- Bearing between a gear wheel and the shaft that passes through it.
- Shaft: ground, 35.01 mm. The piece turns with it, held endwise between a ratchet disc and a bearing's inner ring that stand 26 mm apart.
- Wheel: hardened steel, bore 50 mm, 23 mm wide. It must run free, and must not touch the housing wall at the bearing's end. That wall is flush with the end of the inner ring. So is the bearing's outer ring, which stands still and is open to 60.7 mm there.
- Load: up to 14 kN across the axis while wheel and shaft turn together at 2.5 rpm.
- Now and then the shaft jumps half a turn ahead inside the standing wheel, with little load.
- Greased once; 3,000 cycles. 200 a year.

The wheel slips on this bush only in short, light bursts; under the heavy load the two stand still against each other. A plain bronze bush is enough, and a rolling bearing would suffer from being loaded at rest.

It is turned from CuSn12 tube. The bore of 35.03 slides onto the shaft, and the length of 26 fills the space so that it is clamped. The journal of 49.94 gives the wheel 0.06 of play. Even at 14 kN the pressure is about 13 MPa.

A collar, 56 across and 2 thick, stands at the bearing's end and keeps the wheel 2 off the housing wall; it clears the bearing's outer ring by 2.3 all round. The remaining 24 leave the wheel 1 of end play. A small undercut relieves the corner at the collar, but its radius of 0.6 still reaches 0.17 past the edge of the wheel's bore. That edge needs a chamfer of 0.5, or the wheel rides on the radius and does not sit flat against the collar.

The part in OpenSCAD (millimetres):

```openscad
// Wheel bush.

$fn = 192;

RUN = 0.06;
BEARING_FIT = 0.01;
// at a ground shoulder, after DIN 509 E
UNDERCUT = 0.4;
UNDERCUT_W = 2.5;
UNDERCUT_R = 0.6;
UNDERCUT_RAMP = 1.5;
DRIVE_FRONT = 30;
DRIVE_GAP = 150;
DRIVE_REAR = DRIVE_FRONT + DRIVE_GAP;
DRIVE_BEARING = [35, 46.8, 72, 17];
SLEEVE_L = 19;
CAM_T = 20;
LATCH_T = 12;
RATCHET_T = 20;
FORK_W = 50;
LEVER_Y = DRIVE_FRONT + SLEEVE_L;  // from here to RATCHET_Y, the ratchet disc's front face
CAM_Y = LEVER_Y + (FORK_W - CAM_T) / 2;
FINGER_Y = CAM_Y + CAM_T + SLEEVE_L;
RATCHET_Y = FINGER_Y + LATCH_T + SLEEVE_L;
WHEEL_BORE = 50;
DRIVE_SEAT = DRIVE_BEARING[0] + BEARING_FIT;

length = DRIVE_REAR - RATCHET_Y - RATCHET_T;
collar_r = WHEEL_BORE / 2 + 3;
collar_t = 2;
journal_r = (WHEEL_BORE - RUN) / 2;
bore_r = (DRIVE_SEAT + 0.02) / 2;
chamfer = 0.5;
eps = 0.01;

// The profile of a rounded undercut, from its shoulder up.
function undercut(radius, shoulder) =
    let (floor_r = radius - UNDERCUT, end = shoulder + UNDERCUT_W)
    [
        for (i = [0 : 12])
            let (a = 270 - 90 * i / 12)
            [floor_r + UNDERCUT_R * (1 + cos(a)), shoulder + UNDERCUT_R * (1 + sin(a))],
        [floor_r, end - UNDERCUT_RAMP],
        [radius, end]
    ];

difference() {
    rotate_extrude()
        polygon(concat(
            [[0, 0], [collar_r, 0], [collar_r, collar_t]],
            undercut(journal_r, collar_t),
            [[journal_r, length - chamfer], [journal_r - chamfer, length], [0, length]]
        ));
    translate([0, 0, -eps])
        cylinder(r = bore_r, h = length + 2 * eps);
}
```
